The waste tank of a wet floor cleaner is held under 0.15 bar of suction. Its clear hatch is opened by hand to clean inside, and must seal each time it is shut.

- All positions count from the middle of the tank's opening, which is 314 by 240 mm with 40 mm corners.
- The flat hatch is 378 by 280 mm with 44 mm corners.
- Four hand knobs pull it down at 173 mm to each side and 80 mm up and down.
- Round each knob's screw a rubber flange, 17 mm in diameter and 3 mm high, stands on the tank. The hatch comes to rest on these flanges.
- The tank's roof is moulded plastic and not perfectly flat.
- Dirty water and detergent. 300 a year.

The flanges fix the closed gap at 3 mm, so the seal only has to be thicker than that and soft enough for hand knobs. I use closed-cell foam 4.5 mm thick. Shutting the hatch squeezes it by a third, which leaves 1.5 mm to take up an uneven roof. Closed cells keep dirty water from soaking through.

The outline follows the hatch and the inside follows the opening. This gives a band 20 mm wide along two sides and 32 mm along the two that carry the knobs. Four 18 mm holes pass the flanges with half a millimetre all round. About 7 mm of foam remains on either side of each hole, so the seal runs unbroken past the knobs.

One steel-rule die cuts it as a closed ring, with no joint to leak under suction.

The model, in build123d:

```python
"""Hatch gasket. Closed-cell foam, drawn free: the hatch squeezes it down to the rubber flanges round the knobs' screws.
The middle of the tank's opening lies at x = -31, y = 32; z = 0 is the tank's roof."""

import math
from build123d import *

ADD = Mode.ADD
CUT = Mode.SUBTRACT
SIDES = (-1, 1)


def outline(points, inset=0):
    """A closed sketch through (u, v) or (u, v, corner radius), with every side moved in by inset."""
    corners = [Vector(p[0], p[1]) for p in points]
    hand = math.copysign(1, sum(a.cross(b).Z for a, b in zip(corners, corners[1:] + corners[:1])))
    runs = []
    for k, corner in enumerate(corners):
        a, b = (corner - corners[k - 1]).normalized(), (corners[(k + 1) % len(corners)] - corner).normalized()
        turn = math.atan2(a.cross(b).Z, a.dot(b))
        corner += Vector(0, 0, hand).cross(a + b) * (inset / (1 + a.dot(b)))
        radius = max(points[k][2] - inset * math.copysign(1, turn * hand), 0) if points[k][2:] and points[k][2] else 0
        run = radius * math.tan(abs(turn) / 2)
        runs.append((corner - a * run, a, corner + b * run))
    edges = []
    for (start, way, end), following in zip(runs, runs[1:] + runs[:1]):
        if (end - start).length > 1e-6:
            edges.append(Edge.make_tangent_arc(start, way, end))
        if (following[0] - end).length > 1e-6:
            edges.append(Edge.make_line(end, following[0]))
    face = Face(Wire(edges))
    return face if face.normal_at().Z > 0 else -face


def rect(u0, u1, v0, v1, r=0, inset=0):
    return outline([(u0, v0, r), (u1, v0, r), (u1, v1, r), (u0, v1, r)], inset)


def disc(d, at=(0, 0)):
    return Face(Wire.make_circle(d / 2, Plane((*at, 0))))


def grid(w, h, at=(0, 0)):
    return [(at[0] + i * w / 2, at[1] + j * h / 2) for i in SIDES for j in SIDES]


def across(axis, at=0):
    """The sketch plane square to an axis: (y, z) on x, (x, z) on y, (x, y) on z, or a plane of its own."""
    return axis.offset(at) if isinstance(axis, Plane) else {"x": Plane.YZ.offset(at), "y": Plane.XZ.offset(-at), "z": Plane.XY.offset(at)}[axis]


def prism(sketch, axis, start, end, mode=ADD):
    """Extrudes a sketch, or several, from start to end along an axis."""
    way = across(axis, end).origin - across(axis, start).origin
    faces = [across(axis, start) * f for s in (sketch if isinstance(sketch, list) else [sketch]) for f in s.faces()]
    return extrude(faces, amount=way.length, dir=way.normalized(), mode=mode)


def holes(d, points, axis, start, end):
    prism([disc(d, p) for p in points], axis, start, end, CUT)


def plate(sketch, t, *hole_sets):
    """A flat blank on z = 0 with its (diameter, points) holes."""
    with BuildPart() as blank:
        prism(sketch, "z", 0, t)
        for d, points in hole_sets:
            holes(d, points, "z", 0, t)
    return blank.part


HATCH = (-188, 126, -88, 152, 40)
HATCH_COVER = (-220, 158, -108, 172, 44)
HATCH_KNOBS = grid(346, 160, (-31, 32))
GASKET_T = 4.5

with BuildPart() as gasket:
    add(plate(rect(*HATCH_COVER), GASKET_T, (18, HATCH_KNOBS)))
    prism(rect(*HATCH), "z", 0, GASKET_T, CUT)

result = gasket.part
```
